A hydraulic cylinder that balances a robot's arm swings about this part, which sticks out of a cast bracket on one side only. Distances run outward from the bracket's face.
- Bracket: bore Ø50, right through a 60 mm wall into a hollow, with an M8 set screw 29 mm in.
- Bearing: spherical roller, bore 35, 28 wide, centred at 42 mm. Its inner ring must be held both ways; an M12 x 25 screw and a 5 mm washer are available at the free end.
- Cylinder eye: begins at 7 mm, with a 62 mm opening ahead of the bearing.
- Load: up to 30 kN across the axis, changing direction slightly with each swing, for the robot's life.
- It is fitted once and must not work loose.
- One per robot, 300 a year.

This is a cantilever, so I step the diameter up toward the bracket. With 30 kN at 42 mm, the hardest worked section is the 44 mm neck where it meets the collar: 30 kN × 37 mm = 1.1 kN m, or 133 MPa. At the root of the 35 mm bearing seat it is 100 MPa. Quenched and tempered 42CrMo4 bar leaves a good margin for the steps and for the changing load.

The shank is 50.06 mm, pressed into the bracket over its whole 58 mm, and the set screw bears on it as a second lock. A collar of 58 mm, 5 mm thick, stops against the bracket and stays 2 mm short of the cylinder's eye.

The neck's end backs the bearing's inner ring at 28 mm. The seat is ground to 35.017 mm and ends half a millimetre inside the ring, so the washer clamps the bearing and not the pin.

The model, in build123d:

```python
"""Pivot pin."""

import math
from collections import namedtuple
from functools import cache
from build123d import *

CUT = Mode.SUBTRACT
EDGE_BREAK = 0.5  # chamfer on the cut edges that a hand meets
PRESS = 0.02  # the shank is three times this over its bore
PIN_JOURNAL = 0.017
COARSE = {3: 0.5, 4: 0.7, 5: 0.8, 6: 1, 8: 1.25, 10: 1.5, 12: 1.75, 16: 2, 20: 2.5}
B22207 = (35, 72, 28)
PIVOT_Y = -228
FORK_Y = -270


def outline(points):
    """A face through (x, y) or (x, y, corner radius)."""
    with BuildSketch() as sketch:
        turn = sum(a[0] * b[1] - b[0] * a[1] for a, b in zip(points, [*points[1:], points[0]]))
        Polygon(*[p[:2] for p in (points if turn > 0 else points[::-1])], align=None)
        for x, y, radius in (p for p in points if len(p) > 2):
            fillet(sketch.vertices().sort_by_distance((x, y, 0))[0], radius)
    return sketch.sketch


def turned(points, place=Location(), mode=Mode.ADD):
    """Revolves (radius, height) about the z of a place."""
    revolve(place * Rot(90, 0, 0) * outline(points), Axis(place), mode=mode)


def stepped(steps, start=0, edge=0.5, inside=False):
    """The flank of a turned piece from (diameter, where it ends), with a chamfer on each outside corner."""
    points, way = [], -1 if inside else 1
    for k, (d, end) in enumerate(steps):
        r = d / 2
        before = k == 0 or way * (d - steps[k - 1][0]) > 3 * edge
        after = k == len(steps) - 1 or way * (d - steps[k + 1][0]) > 3 * edge
        points += [(r - way * edge, start), (r, start + edge)] if before and r else [(r, start)]
        points += [(r, end - edge), (r - way * edge, end)] if after and r else [(r, end)]
        start = end
    return points


Section = namedtuple("Section", "outside inside")


def section(outside, inside=(), start=0, edge=0.5):
    return Section(stepped(outside, start, edge), stepped(inside or [(0, outside[-1][1])], start, edge, inside=True))


def revolved(profile):
    turned(profile.outside + profile.inside[::-1])


Drilling = namedtuple("Drilling", "place d depth tap tap_depth pitch ream countersink", defaults=(0, 0, 0, False, 0))


def tapped(places, size, engaged, pitch=0, depth=0):
    """Tapped 1.5 pitches past the screw's tip, and drilled 2 further."""
    lead = pitch or COARSE[size]
    thread = math.ceil(engaged + 1.5 * lead)
    return [Drilling(place, round(size - lead + 0.01, 1), depth or math.ceil(thread + 2 * lead), size, thread, pitch) for place in places]


def drilled(holes):
    cutters = []
    for hole in holes:
        r = hole.d / 2
        widest = (hole.tap or hole.d) / 2
        mouth = [(hole.countersink / 2, 0), (widest, -EDGE_BREAK)] if hole.countersink else [(widest, 0)]
        mouth += [(widest, -hole.tap_depth), (r, -hole.tap_depth)] * bool(hole.tap)
        cutters.append(hole.place * drill_body(((0, 0), *mouth, (r, -hole.depth), (0, -hole.depth - 0.6 * r))))
    add(cutters, mode=CUT)


@cache
def drill_body(points):
    with BuildPart() as body:
        turned(list(points))
    return body.solid()


PIVOT_PIN = (50, 58)  # diameter and length in the bracket
PIVOT_BEARING_AT = PIVOT_Y - FORK_Y - B22207[2] / 2
PIVOT_END = PIVOT_BEARING_AT + B22207[2] - 0.5
PIVOT_SECTION = section([(PIVOT_PIN[0] + 3 * PRESS, 0), (58, 5), (44, PIVOT_BEARING_AT), (B22207[0] + PIN_JOURNAL, PIVOT_END)], start=-PIVOT_PIN[1], edge=1)
PIVOT_HOLES = tapped([Pos(0, 0, PIVOT_END)], 12, 20)

with BuildPart() as pin:
    revolved(PIVOT_SECTION)
    drilled(PIVOT_HOLES)

result = pin.part
```
